The controls of a cart sit in a square recess in its front panel. The recess is folded from 3 mm sheet, 186 inside, with 3 mm inner radii where floor and walls meet. We want something on its floor that sets the controls off from the yellow paint and can be replaced when worn.

Six devices with 22 mm stems go through it and the floor. From the recess's centre they sit at (-52, 42), (-50, -22), (35, 48), (35, 0), (45, -48) and (-10, -66). The shortest stem is 14 long, and at least 8 of it must be left behind the floor for the fixing ring.

Gloved hands, drips, the odd knock from a plug. 20 a year.

Stem length limits the thickness: 14 less the 3 mm floor less 8 for the ring leaves 3. I take 2 mm S235 sheet, so 9 of stem remains, and the plate is still stiff enough to lie flat.

It has to sit on the flat of the floor and not ride up on the bends. The radii leave 180 flat, so the plate is 179 square with corners of 3.

The six holes are 22.5, the usual clearance for these stems. No other fixing is needed, since the devices clamp the plate to the floor, and it comes out once they are undone.

Laser cutting makes outline and holes in one go. The plate is painted dark on its own before assembly, so there is no masking inside the yellow recess.

The model, in build123d:

```python
"""Control plate."""

from functools import cache
from build123d import *

SHEET_R = 3
DEVICE_HOLE = 22.5
CONTROLS_OPENING = 186
LEGEND_T = 2
CONTROLS = {"Pilot lamp": [(-52, 42)], "Key switch": [(-50, -22)], "Battery meter": [(35, 48)], "Mode selector": [(35, 0)], "Control socket": [(45, -48), (-10, -66)]}
CONTROL_HOLES = [p for points in CONTROLS.values() for p in points]
CUT = Mode.SUBTRACT


def pierce(points, d):
    with Locations(*points):
        Circle(d / 2, mode=CUT)


@cache
def make_control_plate():
    with BuildPart() as p:
        with BuildSketch():
            RectangleRounded(CONTROLS_OPENING - 2 * SHEET_R - 1, CONTROLS_OPENING - 2 * SHEET_R - 1, 3)
            pierce(CONTROL_HOLES, DEVICE_HOLE)
        extrude(amount=LEGEND_T)
    return p.part


result = make_control_plate()
```
